This housing is the hand of a welding robot. It nods ±135° between two cheeks and carries the gear that spins the tool. 400 a year. Origin where the axes cross: z along the nodding axis, x toward the tool.

- Cheeks at z = ±50.
- Nodding gear: output face at z = 35, 52 mm pilot, eight M6 on a 32 mm circle. Its 72 mm body starts just outside. A steel ring, 44 mm across and 3 mm thick, lies under the screw heads.
- Opposite: a 46 mm bearing sleeve from z = −37 to −47, four M4 on a 57 mm circle.
- Tool gear: seat at x = 86, flange 88 mm across and 10 mm high, eight M4 on an 80 mm circle. Its input shaft has a 47 mm bearing from x = 40 to 52.
- Bevel gears 43 mm across mesh at the origin, in oil.
- End stops wait 48.5 mm from the tool axis, at x = 88.
- A dial gauge sets both axes to zero. For nodding, its 6 mm feeler comes through the cheek at z = −50 and drops into a notch at x = 54. For the tool, its holder sits in two 6 mm reamed holes at x = 24 and 38, on the −y side.

Peak torque is 107 N m, with 15 kg at the tool.

Two short cylinders crossing at right angles hold everything, and the oil room is the space where they meet. I cast that shape in A356 and bore it from three sides, so the gear seats are cut true to each other.

Across the cheeks it measures 94 mm, 3 mm clear on each side. The nose is 1 mm wider and swings in between them too, with 2.5 mm clear. The nodding gear bolts to a 4 mm wall between z = 31 and 35. That wall is thin because the bevel gear and the screw heads need the room behind it. A bore from the far side gives access to those heads, and the bearing sleeve then closes it.

The nose is 95 mm across and ends at x = 96. Its side is what meets the stops, with 1 mm to spare at the end of travel. Round the tool gear's flange that leaves a 3.5 mm rim. It centres the flange and takes part of the stops' blow, with the steel flange close inside to back it. The M4 threads sit in the thicker metal behind.

Two threaded oil holes face each other, so one fills while the other drains.

The part in build123d (millimetres):

```python
"""Swing housing."""

import math
from functools import cache
from typing import NamedTuple
from build123d import *

X, Y, Z = Vector(1, 0, 0), Vector(0, 1, 0), Vector(0, 0, 1)
PITCH = {3: 0.5, 4: 0.7, 5: 0.8, 6: 1, 8: 1.25, 10: 1.5, 12: 1.75, 16: 2, 20: 2.5}
CLEARANCE = {3: 3.4, 4: 4.5, 5: 5.5, 6: 6.6, 8: 9, 10: 11, 16: 18, 20: 22}
HEAD = {3: 5.5, 4: 7, 5: 8.5, 6: 10, 8: 13, 10: 16, 12: 18}


class Holes(NamedTuple):
    """Like holes. way points out of the face; kind is drill, ream or tap; sink is a counterbore (d, depth)."""
    points: list
    way: Vector
    kind: str
    d: float
    depth: float
    through: bool = False
    sink: tuple = ()
    pitch: float = 0


class Seat(NamedTuple):
    """A machined round face or bore: the middle of its floor, its diameter, how high it is cut and the cast opening in it.
    mouth: the depth of a bore that fits something, at which it has its lead-in."""
    at: tuple
    way: Vector
    d: float
    height: float
    opening: float = 0
    mouth: float = 0


class Wave(NamedTuple):
    flange: float
    flange_height: float
    body: float
    spline: float
    output: float
    length: float
    bolt: int
    circle: float
    output_circle: float
    output_bolts: int
    output_bolt: int
    hollow: bool


def polar(r, angle):
    return r * math.cos(math.radians(angle)), r * math.sin(math.radians(angle))


def bolt_circle(centre, way, d, count, first=0):
    u, v = (X, Y) if way.Z else (Y, Z) if way.X else (X, Z)
    return [Vector(centre) + u * a + v * b for a, b in (polar(d / 2, first + 360 * k / count) for k in range(count))]


def cleared(points, way, screw, depth, sunk=0):
    """Clearance holes for a screw size, counterbored for a cap head if sunk."""
    return Holes(points, way, "drill", CLEARANCE[screw], depth, True, (math.ceil(HEAD[screw] + 1), sunk) if sunk else ())


def guide(points, way, depth, through=True):
    """Reamed holes that guide the mastering gauge's feeler, or take its holder."""
    return Holes(points, way, "ream", FEELER, depth, through)


def notch(at, way):
    """The cone whose lowest point the feeler finds."""
    return Holes([at], way, "drill", FEELER, 1)


DRAFT, STOCK, LEAD_IN = 2, 3, 0.5
FEELER = 6
A5_GEAR = Wave(93, 10, 72, 51, 52, 36, 5, 82, 32, 8, 6, False)
A6_GEAR = A5_GEAR._replace(flange=88, output=60, bolt=4, circle=80, output_circle=50, output_bolt=5)
CHEEK_FLOOR = 61
BEVEL_BACK = 37
CARTRIDGE_D = 46
CARTRIDGE_CIRCLE = 57
A5_GAUGE_R = 54
SWING_R, SWING_Z, NOSE_R, NOSE_X = 45, 47, 47.5, 96
A5_Z = CHEEK_FLOOR + A5_GEAR.flange_height
A5_OUTPUT, A6_X = A5_Z - A5_GEAR.length, NOSE_X - A6_GEAR.flange_height
NOSE = [(0, 0), (41, 0), (42, 58, -10), (NOSE_R, 68, -8), (NOSE_R, NOSE_X + STOCK), (0, NOSE_X + STOCK + 2)]
NOSE_LUG = [(66, -49, 6), (72, -40, 7), (52, -35, 7)]
NOSE_BEARING_X = 40  # this bearing floats; the A6 gear's shaft locates the mitre gear in it
NOSE_RING = 66  # bore of the O-ring under the A6 gear
SWING_OIL = [Holes([(0, s * (SWING_R + 1), 0)], Y * s, "tap", 10, 25, True, pitch=1) for s in (1, -1)]
A6_GUIDE = guide([(x, -41.5, 0) for x in (24, 38)], -Y, 7, False)
SWING_RING, SWING_FLOOR = (20, 44, 0, 3), A5_OUTPUT - 4
SWING_RING_HOLES, SWING_SCREWS = (cleared(bolt_circle((0, 0, z), Z, A5_GEAR.output_circle, A5_GEAR.output_bolts, 22.5), Z, A5_GEAR.output_bolt, depth)
                                  for z, depth in ((SWING_RING[3], SWING_RING[3]), (A5_OUTPUT, A5_OUTPUT - SWING_FLOOR + 1)))
SWING_CUTS = [Seat((0, 0, SWING_Z), Z, 96, STOCK + 1), Seat((0, 0, A5_OUTPUT + 2), Z, A5_GEAR.body + 2, SWING_Z - A5_OUTPUT - 2), Seat((0, 0, A5_OUTPUT), Z, A5_GEAR.output, 2, 0, 2), Seat((0, 0, SWING_FLOOR - 1), Z, SWING_RING[0], SWING_SCREWS.depth),
              Seat((0, 0, -SWING_Z), -Z, 96, STOCK + 1, 30), Seat((0, 0, SWING_FLOOR), -Z, CARTRIDGE_D - 1, SWING_Z + SWING_FLOOR), Seat((0, 0, -BEVEL_BACK + 2), -Z, CARTRIDGE_D, SWING_Z - BEVEL_BACK + 2, 44, SWING_Z - BEVEL_BACK + 2),
              SWING_SCREWS, Holes(bolt_circle((0, 0, -SWING_Z), Z, CARTRIDGE_CIRCLE, 4, 45), -Z, "tap", 4, 9),
              Seat((NOSE_X, 0, 0), X, 112, STOCK + 3, 56), Seat((A6_X, 0, 0), X, A6_GEAR.flange, NOSE_X - A6_X, 56, NOSE_X - A6_X), Seat((54, 0, 0), X, 64, A6_X - 54, 30),
              Seat((A6_X - 1.5, 0, 0), X, NOSE_RING + 4, 1.5, 56), notch((A5_GAUGE_R, 0, -42), -Z),
              Seat((10, 0, 0), X, 44, 44), Seat((NOSE_BEARING_X - 1, 0, 0), X, 47, 15, 43, 15), Holes(bolt_circle((A6_X, 0, 0), X, A6_GEAR.circle, 8), X, "tap", A6_GEAR.bolt, 12)]


def cornered(points):
    """The edges of a closed outline, each as two or three points. A third number on a point is a chamfer, or a radius if negative."""
    corners = []
    for k, point in enumerate(points):
        p = Vector(*point[:2])
        size = point[2] if len(point) > 2 else 0
        a, b = ((Vector(*points[j % len(points)][:2]) - p).normalized() for j in (k - 1, k + 1))
        if size < 0:
            half = math.radians(a.get_angle(b)) / 2
            corners.append([p - a * size / math.tan(half), p - (a + b).normalized() * size * (1 / math.sin(half) - 1), p - b * size / math.tan(half)])
        else:
            corners.append([p + a * size, p + b * size] if size else [p])
    return [edge for c, after in zip(corners, corners[1:] + corners[:1]) for edge in (c, [c[-1], after[0]]) if len(edge) > 1]


def wire_of(edges):
    return Wire([Edge.make_line(*e) if len(e) == 2 else Edge.make_three_point_arc(*e) for e in edges])


def profile(points, plane=Plane.XZ):
    return plane * Face(wire_of(cornered(points)))


ABOUT_X = Plane((0, 0, 0), x_dir=Y, z_dir=-Z)  # takes a profile of (radius, x)


def wrapped(circles, grow=0):
    """The arcs and lines of a band laid anticlockwise round circles (x, y, r); it passes inside those of negative radius."""
    rounds = [(Vector(x, y), r + grow) for x, y, r in circles]
    normals = [math.degrees(math.atan2((q - p).Y, (q - p).X) - math.acos((r - s) / (q - p).length)) for (p, r), (q, s) in zip(rounds, rounds[1:] + rounds[:1])]
    arcs = []
    for (p, r), before, after in zip(rounds, normals[-1:] + normals, normals):
        sweep = (after - before) % 360 - 360 * (r < 0)
        arcs.append([p + Vector(*polar(r, before + sweep * f)) for f in (0, 0.5, 1)])
    return [edge for arc, after in zip(arcs, arcs[1:] + arcs[:1]) for edge in (arc, [arc[-1], after[0]])]


def outline(circles, grow=0, plane=Plane.XY):
    return plane * Face(wire_of(wrapped(circles, grow)))


def drafted(circles, height, edge=0, grow=0, plane=Plane.XY, draft=DRAFT):
    """A pad that stands on the plane (hangs under it, if height is negative), with draft and a rounded edge."""
    with BuildPart() as pad:
        top = plane.offset(height)
        loft([outline(circles, grow, plane), outline(circles, grow - abs(height) * math.tan(math.radians(draft)), top)], ruled=True)
        if edge:
            fillet(pad.faces().sort_by(Axis(plane.origin, plane.z_dir * height))[-1].edges(), edge)
    return pad.part


def facing(at, way, x=None):
    """A place whose Z points along way."""
    return Location(Plane(at, x_dir=x, z_dir=way))


def turned(points, at=(0, 0, 0), way=Z):
    return facing(at, way) * Solid.revolve(profile(points), 360, Axis.Z)


def core_size(holes):
    """Diameter and depth of what is drilled ahead of a tap or reamer."""
    if holes.kind == "tap":
        pitch = holes.pitch or PITCH[holes.d]
        return round(holes.d - pitch + 0.001, 1), holes.depth + 2 * pitch
    return (round(holes.d - (0.2 if holes.d < 13 else 0.5), 1), holes.depth + 1) if holes.kind == "ream" else (holes.d, holes.depth)


def cutters(features):
    """The rooms that seats and holes take."""
    rooms = []
    for f in features:
        r = f.d / 2
        if isinstance(f, Seat):
            wall = [(r, f.mouth - LEAD_IN), (r + LEAD_IN, f.mouth), (r + LEAD_IN, f.height + 0.1)] if f.mouth else [(r, f.height + 0.1)]
            rooms.append(turned([(0, 0), (r, 0), *wall, (0, f.height + 0.1)], f.at, f.way))
            continue
        core, deep = core_size(f)
        mouth = [(0, 1), (f.sink[0] / 2, 1), (f.sink[0] / 2, -f.sink[1]), (r, -f.sink[1])] if f.sink else [(0, 1), (r, 1)]
        ahead = {"tap": [(core / 2, -f.depth), (core / 2, -deep)], "ream": [((r + core / 2) / 2, -deep)]}.get(f.kind, [])
        end = [(0, -f.depth)] if f.through or f.kind == "bore" else [*ahead, (0, -deep - 0.3 * core)]
        rooms += [turned([*mouth, (r, -f.depth), *end], p, f.way) for p in f.points]
    return rooms


@cache
def swing_skin():
    with BuildPart() as skin:
        revolve(profile([(0, -SWING_Z - STOCK), (SWING_R, -SWING_Z - STOCK), (SWING_R + 1.5, 0), (SWING_R, SWING_Z + STOCK), (0, SWING_Z + STOCK)]), Axis.Z)
        revolve(profile(NOSE, ABOUT_X), Axis.X)
        add([drafted(NOSE_LUG, s * 9, 3) for s in (1, -1)])
    return skin.part


with BuildPart() as swing:
    add(swing_skin())
    add(cutters([*SWING_CUTS, *SWING_OIL, A6_GUIDE]), mode=Mode.SUBTRACT)

result = swing.part
```
